A robot's shoulder gear sits on top of a hollow column, and this part carries it. Datum: the gear axis, x to the rear, heights from the column's top.

- Column: outline x −105 to 170 with a bowed front, y ±85. M6 threads at (−94, ±33) and at x −49, 49, 103, 158 with y ±77.5. Two Ø12 pins at (76, ±74.5) stand 14 mm proud.
- Gear: flange Ø160 × 16, its underside at height 12; body Ø127, 42 deep below that; twelve M8 × 20 screws on a 144 mm circle, 8 mm under their heads.
- End stop: steel foot 80 wide from x 110 rearward, its base at height 15. M10 threads at (122, ±28) and (149, ±29), open downward.
- The arm turns above height 29.
- Loads: tilt 1320 N m in work and 2120 in a crash; 47 kN on the stop, square to the arm's side: 36 kN sideways and 30.5 kN rearward.
- A mark must show the arm's zero. The arm has a 3 mm notch in its underside, at x 20 on the +y side when it stands at zero.
- 400 a year.

I mill this plate from 25 mm 6061-T6 to the column's own outline. The gear drops into a 13 mm recess, which leaves a 12 mm land for its body to centre in and for twelve M8 threads. An M8 × 20 with 8 mm of grip fills that land exactly.

The rim screws stand about 7.5 mm from the plate's edge, so closed counterbores would leave only some 2 mm of wall. The M6 heads sit in notches that open outward, 11 mm deep.

The stop's sideways push should not rest on screws alone. Its foot lies in a keyway 10 mm deep with 0.05 mm of play a side, open at the rear so the cutter runs out. Four M10 screws come up through the remaining 15 mm. They alone hold the rearward 30.5 kN: some 150 MPa of shear across their thread roots, which class 12.9 bears.

The pin holes are reamed 0.03 mm over size, so the plate slips over pins that stay in the column. A 3 mm notch in the side marks zero.

CAD program (build123d, mm):

```python
"""Top plate."""

import math
from types import SimpleNamespace as Sizes
from build123d import *

J1_RANGE = 139
CLEAR = {3: 3.4, 4: 4.5, 5: 5.5, 6: 6.6, 8: 9, 10: 11}
CBORE = {3: 6, 4: 7.5, 5: 9.5, 6: 11, 8: 14}
REAM_STOCK = 0.2  # a reamed hole is drilled this much smaller
LEAD_IN = 0.5  # chamfer of seats and spigots
DOWEL_D = 5
DOWEL_DEPTH = 6.5
DOWEL_PLAY = 0.03
ZERO_MARK = 3  # a joint is at zero when a key of this width lies in the notches of both its links


def mirrored(*points):
    return [(x, side * y) for x, y in points for side in (1, -1)]


def circle_of(pcd, count, start=0, centre=0):
    angles = [math.radians(start + 360 * k / count) for k in range(count)]
    return [(centre + pcd / 2 * math.cos(a), pcd / 2 * math.sin(a)) for a in angles]


BASE_REAR = 170
COLUMN_NOSE, COLUMN_BOW, COLUMN_W, COLUMN_R, COLUMN_TOP = -105, 150, 170, 25, 358
RIM_Y = 77.5
RIM_SCREWS = mirrored((-94, 33), (-49, RIM_Y), (49, RIM_Y), (103, RIM_Y), (158, RIM_Y))
COLUMN_DOWEL = Sizes(d=12, l=28, depth=14.5, port=10.5, at=mirrored((76, 74.5)))  # with the screws, a pair at each end holds 7.8 kN m against J1's stop
TOP_H, TOP_NOTCH_DEPTH = 25, 11
BASE_TOP = COLUMN_TOP + TOP_H
J1_SEAT, J1_MARK, MARK_H = 370, (20, COLUMN_W / 2), 7
J1_STOP = Sizes(front=110, rear=172, w=80, r=10, key=10, play=0.05, foot=13, h=55, tip=3, root=2, angle=180 - J1_RANGE - 0.5, screws=mirrored((122, 28), (149, 29)))
MOTOR_1000 = Sizes(square=100, pilot=95, pilot_h=4, pcd=115, screw=6, shaft=24, shaft_l=45, key=8, key_up=3, length=144, brake=0, socket=14, rated=3.18, peak=9.54)
J1_GEAR = Sizes(flange=160, flange_h=16, body=127, body_h=42, out=100, out_h=21, ring_pcd=144, ring_screw=8, out_pcd=68, out_screw=10, rear_pcd=117, oring=104,
                pins=108, waist=56, bearing=114, bearings=(-29, 2), dowel_pcd=86, port=22.5, motor=MOTOR_1000)
LOW = (Align.CENTER, Align.CENTER, Align.MIN)
FLIP = Rot(180, 0, 0)


def above(points, z):
    return [Pos(x, y, z) for x, y in points]


def below(points, z):
    return [Pos(x, y, z) * FLIP for x, y in points]


def rod(d, z0, z1, mode=Mode.ADD):
    with Locations((0, 0, z0)):
        Cylinder(d / 2, z1 - z0, align=LOW, mode=mode)


def bore(d, z0, z1):
    rod(d, z0, z1, Mode.SUBTRACT)


def block(x, y, z0, z1, mode=Mode.ADD):
    with Locations((0, 0, z0)):
        Box(x, y, z1 - z0, align=LOW, mode=mode)


def holes(places, d, depth):
    with Locations(*places):
        bore(d, -depth, 0)


def seats(places, d, depth):
    """Bores with a lead-in."""
    with Locations(*places):
        bore(d, -depth, 0)
        with Locations((0, 0, -LEAD_IN)):
            Cone(d / 2, d / 2 + LEAD_IN, LEAD_IN, align=LOW, mode=Mode.SUBTRACT)


def dowel_holes(places, press=-DOWEL_PLAY, d=DOWEL_D, depth=DOWEL_DEPTH):
    """Blind and reamed, with the drill's run-out."""
    seats(places, d - press, depth)
    holes(places, d - REAM_STOCK, depth + 1)


def notches(places, width, depth, reach=30):
    """Screw pockets that are open toward each place's +x."""
    with Locations(*places):
        bore(width, -depth, 0)
        with Locations((reach / 2, 0)):
            block(reach, width, -depth, 0, Mode.SUBTRACT)


def column_outline(inset=0):
    nose, bow, half, rear = COLUMN_NOSE + inset, COLUMN_BOW - inset, COLUMN_W / 2 - inset, BASE_REAR - inset
    x = nose + bow - math.sqrt(bow**2 - half**2)
    with BuildSketch() as outline:
        with BuildLine():
            ThreePointArc((x, half), (nose, 0), (x, -half))
            Polyline((x, -half), (rear, -half), (rear, half), (x, half))
        make_face()
        fillet(outline.vertices().group_by(Axis.X)[0], COLUMN_R - inset)
        fillet(outline.vertices().group_by(Axis.X)[-1], 3)
    return outline.sketch


def column_dowel_holes(side, z, press=-DOWEL_PLAY):
    dowel_holes(side(COLUMN_DOWEL.at, z), press, COLUMN_DOWEL.d, COLUMN_DOWEL.depth)


def rim_notch_angle(x, y):
    """The way out of the top plate from a rim screw."""
    return math.copysign(90, y) if abs(y) == RIM_Y else math.degrees(math.atan2(y, x - COLUMN_NOSE - COLUMN_BOW))


def stop_foot(past=0, play=0):
    with BuildSketch() as foot:
        with Locations((J1_STOP.front - play, 0)):
            Rectangle(J1_STOP.rear + past - J1_STOP.front + play, J1_STOP.w + 2 * play, align=(Align.MIN, Align.CENTER))
        fillet(foot.vertices().group_by(Axis.X)[0], J1_STOP.r + play)
    return foot.sketch


def stop_keyway():
    """It runs out past the top plate's rear."""
    return stop_foot(2 * J1_STOP.r, J1_STOP.play)


gear = J1_GEAR
with BuildPart() as part:
    extrude(column_outline(), TOP_H)
    seats([Pos(0, 0, TOP_H)], gear.flange + 1, BASE_TOP - J1_SEAT)
    seats([Pos(0, 0, J1_SEAT - COLUMN_TOP)], gear.body, TOP_H)
    holes(above(circle_of(gear.ring_pcd, 12, 15), TOP_H), gear.ring_screw, TOP_H)
    notches([Pos(x, y, TOP_H) * Rot(0, 0, rim_notch_angle(x, y)) for x, y in RIM_SCREWS], CBORE[6], TOP_NOTCH_DEPTH)
    holes(above(RIM_SCREWS, TOP_H), CLEAR[6], TOP_H)
    column_dowel_holes(below, 0)
    extrude(Pos(0, 0, TOP_H) * stop_keyway(), -J1_STOP.key, mode=Mode.SUBTRACT)
    holes(above(J1_STOP.screws, TOP_H), CLEAR[10], TOP_H)
    holes(above([J1_MARK], TOP_H), ZERO_MARK, MARK_H)

result = part.part
```
